- Middle shaft of a two-stage gearbox: a wheel drives it at 260 rpm, and it drives the output wheel. Both directions.
- Datum: front face of the front bearing; a blind wall stands 2 mm ahead of it.
- Bearings, 25 mm bore: 0 to 17 and 107 to 124 mm.
- Output wheel: 27 to 72 mm, axis 100 mm away; 62 teeth, module 2.5, 15.7° left-hand helix, profile shift -0.3.
- Driving wheel: 142 to 166 mm, shrunk on by 0.03 mm; 24 mm bore, keyway 8 wide and 3.3 deep. A loose sleeve fills 124 to 142; a retaining ring follows the wheel.
- Loads: 81 N m; tooth forces 4.15 kN at the output wheel, 0.96 kN at the driving wheel; net thrust 920 N either way. End float 0.4 mm.
- Runs in gear oil.
- We can't grind gear teeth.
- 300 a year.

The 100 mm centre distance leaves 15 teeth for the pinion, with a root only 34.2 mm across. A separate pinion on a 25 mm seat would have 0.8 mm of steel over its keyway corners, so I cut the teeth into the shaft.

It is turned from tempered 31CrMoV9, hobbed and nitrided. With no quench, the flanks stay true without grinding. The shaft beside the teeth is 32 mm, below the root, so the hob runs out freely. Those ends are also the bearings' shoulders.

The teeth are 49 mm wide, 2 mm more than the wheel on each side, which covers the end float. A profile shift of +0.3 thickens the tooth roots of so small a pinion.

The wheel's seat is 24.03 mm, so the 25 mm rear bearing passes over it. At its keyway, 81 N m over 2,450 mm³ gives 33 MPa in torsion. Each ground seat ends in a 2 mm relief, which lets the bearings sit square against their shoulders.

CAD program (build123d, mm):

```python
"""Countershaft."""

from collections import namedtuple
from math import acos, atan, cos, degrees, pi, radians, sin, tan
from build123d import *

CUT = Mode.SUBTRACT
UP = (Align.CENTER, Align.CENTER, Align.MIN)
Gear = namedtuple("Gear", "module teeth shift helix width")
Bearing = namedtuple("Bearing", "bore outside width")
Clip = namedtuple("Clip", "groove thick slot")
Key = namedtuple("Key", "width height length shaft_depth hub_depth")


def polar(r, angle):
    return r * cos(radians(angle)), r * sin(radians(angle))


CENTRES = 100
FIT, SHRINK, PRESS, EDGE = 0.01, 0.03, 0.04, 0.5  # k5 seats, the first wheel's seat, press fits, edge breaks
PRESSURE_ANGLE, SHIFT = 20, 0.3
THINNING = 0.08, 0.15  # of each tooth, for backlash: hobbed to the first limit, drawn at the second


def stage(module, small, large, hand, width):
    helix = hand * degrees(acos(module * (small + large) / 2 / CENTRES))
    return Gear(module, small, SHIFT, helix, width + 4), Gear(module, large, -SHIFT, -helix, width)


PINION_1, WHEEL_1 = stage(1.5, 20, 109, -1, 24)
PINION_2, WHEEL_2 = stage(2.5, 15, 62, 1, 45)
B6305 = Bearing(25, 62, 17)
IN_SEAL = Bearing(28, 47, 7)
CLIPS = {14: Clip(13.4, 1, 1.1), 22: Clip(21, 1.2, 1.3), 24: Clip(22.9, 1.2, 1.3), 30: Clip(28.6, 1.5, 1.6), 50: Clip(47, 2, 2.15), 62: Clip(65, 2, 2.15)}
COUNTER_KEY = Key(8, 7, 20, 4, 3.3)
INNER_X = -90
PLATE_X = 0
CENTRE_D = 6
WHEEL_2_X = -80
WHEEL_1_X = 35
WHEEL_1_BORE = 24
COUNTER_CLIP_X = WHEEL_1_X + WHEEL_1.width
COUNTER_X = INNER_X - B6305.width
PINION_2_X = WHEEL_2_X + (WHEEL_2.width - PINION_2.width) / 2
Shaft = namedtuple("Shaft", "steps grooves keyways")


def pitch_r(gear):
    return gear.module * gear.teeth / 2 / cos(radians(gear.helix))


def tip_d(gear):
    return 2 * (pitch_r(gear) + gear.module * (1 + gear.shift))


def shaft_from(x, steps, clips, *keyways):
    """A shaft that starts at x. Each ground seat ends in a relief at its shoulder."""
    steps = [(d, end - x) for d, end in steps]
    grooves = [(CLIPS[d].groove, start - x, CLIPS[d].slot) for d, start in clips]
    for (a, z), (b, _) in zip(steps, steps[1:]):
        if is_seat(min(a, b)):
            grooves.append((round(min(a, b)) - 0.5, z - 2 * (a < b), 2))
    return Shaft(steps, grooves, [(key, d, middle - x) for key, d, middle in keyways])


def is_seat(d):
    return round(d % 1, 2) in (FIT, 1 - FIT, SHRINK, PRESS) or d == IN_SEAL.bore


COUNTERSHAFT = shaft_from(
    COUNTER_X, [(B6305.bore + FIT, INNER_X), (32, PINION_2_X), (tip_d(PINION_2), PINION_2_X + PINION_2.width), (32, PLATE_X),
                (B6305.bore + FIT, WHEEL_1_X - 2), (WHEEL_1_BORE + SHRINK, COUNTER_CLIP_X + 5)],
    [(WHEEL_1_BORE, COUNTER_CLIP_X)], (COUNTER_KEY, WHEEL_1_BORE, WHEEL_1_X + WHEEL_1.width / 2))


def disc(d, z0, z1, at=((0, 0),), mode=Mode.ADD):
    with Locations(*[(u, v, z0) for u, v in at]):
        Cylinder(d / 2, z1 - z0, align=UP, mode=mode)


def bore(d, z0, z1, at=((0, 0),)):
    disc(d, z0, z1, at, CUT)


def rounded(corners):
    """A polygon of (u, v, radius)."""
    with BuildSketch(mode=Mode.PRIVATE) as sketch:
        with BuildLine():
            Polyline([c[:2] for c in corners], close=True)
        make_face()
        for u, v, *radius in corners:
            if radius:
                fillet(vertices().sort_by_distance((u, v, 0))[0], *radius)
    return sketch.sketch


def turned(profile):
    """The solid of revolution of (r, z, radius)."""
    with BuildPart(mode=Mode.PRIVATE) as body:
        with BuildSketch(Plane.XZ):
            add(rounded(profile))
        revolve(axis=Axis.Z)
    return body.part


def radial(angle, r, z):
    """A place on a cylinder, with z pointing outward."""
    return Location(Plane((*polar(r, angle), z), x_dir=(0, 0, 1), z_dir=(*polar(1, angle), 0)))


def shaft_profile(steps, stock=0):
    """(r, z) along a shaft, with its outer edges broken and stock on its ground seats."""
    points, start = [], 0
    for before, (d, end), after in zip([(0, 0), *steps], steps, [*steps[1:], (0, 0)]):
        r, edge = d / 2 + stock * is_seat(d), EDGE + stock * is_seat(d)
        lead, tail = [edge * (d - other > 3 * EDGE) for other, _ in (before, after)]
        points += dict.fromkeys([(r - lead, start), (r, start + lead), (r, end - tail), (r - tail, end)])
        start = end
    return points


def turned_shaft(shaft):
    length = shaft.steps[-1][1]
    with BuildPart(mode=Mode.PRIVATE) as body:
        add(turned([(0, 0), *shaft_profile(shaft.steps), (0, length)]))
        for d, z, width in shaft.grooves:
            add(turned([(d / 2, z), (d / 2 + 2, z), (d / 2 + 2, z + width), (d / 2, z + width)]), mode=CUT)
        with Locations(Pos(), Pos(0, 0, length) * Rot(180, 0, 0)):  # DIN 332 centres, without their pilot holes
            Cone(CENTRE_D / 2, 0, CENTRE_D / 2 / tan(radians(30)), align=UP, mode=CUT)
        for key, d, z in shaft.keyways:
            with BuildSketch(radial(0, d / 2 - key.shaft_depth, z)):
                SlotOverall(key.length, key.width)
            extrude(amount=key.height, mode=CUT)
    return body.part


def toothed(gear):
    """Helical involute teeth from z = 0; halfway along, a tooth points to +x."""
    r, normal = pitch_r(gear), radians(PRESSURE_ANGLE)
    base = r * cos(atan(tan(normal) / cos(radians(gear.helix))))
    tip = tip_d(gear) / 2
    root = tip - 2.25 * gear.module
    start = max(base, root + 0.3 * gear.module)
    twist = degrees(gear.width * tan(radians(gear.helix)) / r)

    def involute(radius):
        return tan(acos(base / radius)) - acos(base / radius)

    half = (pi / 2 + 2 * gear.shift * tan(normal) - max(THINNING) / gear.module) / gear.teeth + involute(r)
    flank = [(q, degrees(half - involute(q))) for q in (start + (tip - start) * k / 4 for k in range(5))]
    flank[:0] = [(root + up * gear.module, flank[0][1] + degrees(out * gear.module / root)) for up, out in ((0, 0.28), (0.12, 0.08))]
    with BuildLine(mode=Mode.PRIVATE) as tooth:
        rise, fall = [Spline([polar(q, side * a) for q, a in flank]) for side in (-1, 1)]
        ThreePointArc(rise @ 1, (tip, 0), fall @ 1)
        Line(fall @ 0, polar(root, 360 / gear.teeth - flank[0][1]))
    section = Face(Wire([e.rotate(Axis.Z, 360 * k / gear.teeth - twist / 2) for k in range(gear.teeth) for e in tooth.edges()]))
    return Solid.extrude_linear_with_rotation(section, (0, 0, 0), (0, 0, gear.width), twist)


r, z = tip_d(PINION_2) / 2, PINION_2_X - COUNTER_X
with BuildPart() as shaft:
    add(turned_shaft(COUNTERSHAFT))
    bore(4 * r, z, z + PINION_2.width)
    add(Pos(0, 0, z) * toothed(PINION_2))
    for end, inward in ((z, EDGE), (z + PINION_2.width, -EDGE)):
        add(turned([(r - 2 * EDGE, end - inward), (r + EDGE, end - inward), (r + EDGE, end + 2 * inward)]), mode=CUT)

result = shaft.part
```
